This part carries a drone's battery, and a measuring receiver hangs below it. The datum is the tray's centre, x across and y along the aircraft.

The battery measures 91 x 200 x 64 mm with its length along y, weighs 2.5 kg, and slides in from the front. Two 20 mm straps hold it, one across and one lengthwise. The tray hangs from four feet that stand on it at x = ±77.5, y = ±32, each with two M3 threads 6.5 mm either side of its centre in x. The receiver and its frame, about 1.6 kg, hang from four posts under the tray at x = ±100, y = ±29, screwed from above.

The landing legs, 25 mm tubes at y = 0, come in to x = ±102 at this height and flex in landing. At full thrust everything weighs 2.25 times as much. Five a year; keep it light.

At full thrust the battery presses with 2.5 x 9.81 x 2.25 = 55 N between feet 155 mm apart. I use one flat plate of 3 mm G10, routed to shape. The bending reaches about 1.5 N m in the middle. The plate's ends lie beyond the feet and hardly share it, so I count only the middle 84 mm of its length, which keep it at 12 MPa. Between the windows, where 72 mm are left, it is about 13 MPa, and beside the strap slots about 10 MPa, still low.

The plan is a cross. A 91 x 200 mm strip matches the battery, so that the lengthwise strap goes round both ends without slots. Wings 210 mm wide and 84 mm long reach the feet and the receiver's posts.

The wings would run into the legs at x = 102, so each has a notch back to x = 93 over 34 mm of length. That leaves 9 mm for the legs to flex. The cross strap passes through two 25 x 3 mm slots just outside the battery. Four 22 x 52 mm windows under the battery save weight.

The part in CadQuery (millimetres):

```python
"""Battery tray."""

import cadquery as cq

M3_CLEAR = 3.4
WINDOW_R = 6
RAIL_X = 77.5
HANGER_SCREW = 6.5
TRAY_HANGER_Y = 32
TRAY_T = 3
WING = (105, 42)
WING_NOTCH = (93, 17)
BATTERY_SIZE = (91, 200, 64)
STRAP_W = 20
CHEEK_X = 100
UPRIGHT_Y = 29


def corners(x, y):
    return [(x, y), (-x, y), (-x, -y), (x, -y)]


TRAY_SCREWS = [(x + s * HANGER_SCREW, y) for x, y in corners(RAIL_X, TRAY_HANGER_Y) for s in (-1, 1)]

window = cq.Sketch().rect(22, 52).vertices().fillet(WINDOW_R)

result = (
    cq.Workplane("XY")
    .rect(*BATTERY_SIZE[:2])
    .extrude(TRAY_T)
    .union(cq.Workplane("XY").rect(2 * WING[0], 2 * WING[1]).extrude(TRAY_T))
    .pushPoints([(-WING[0], 0), (WING[0], 0)])
    .rect(2 * (WING[0] - WING_NOTCH[0]), 2 * WING_NOTCH[1])  # room for the legs
    .cutThruAll()
    .edges("|Z")
    .fillet(4)
    .pushPoints([(s * (BATTERY_SIZE[0] / 2 + 1.5), 0) for s in (-1, 1)])
    .slot2D(STRAP_W + 5, 3, 90)
    .cutThruAll()
    .pushPoints(corners(26, 62))
    .placeSketch(window)
    .cutThruAll()
    .pushPoints(TRAY_SCREWS + corners(CHEEK_X, UPRIGHT_Y))
    .circle(M3_CLEAR / 2)
    .cutThruAll()
)
```
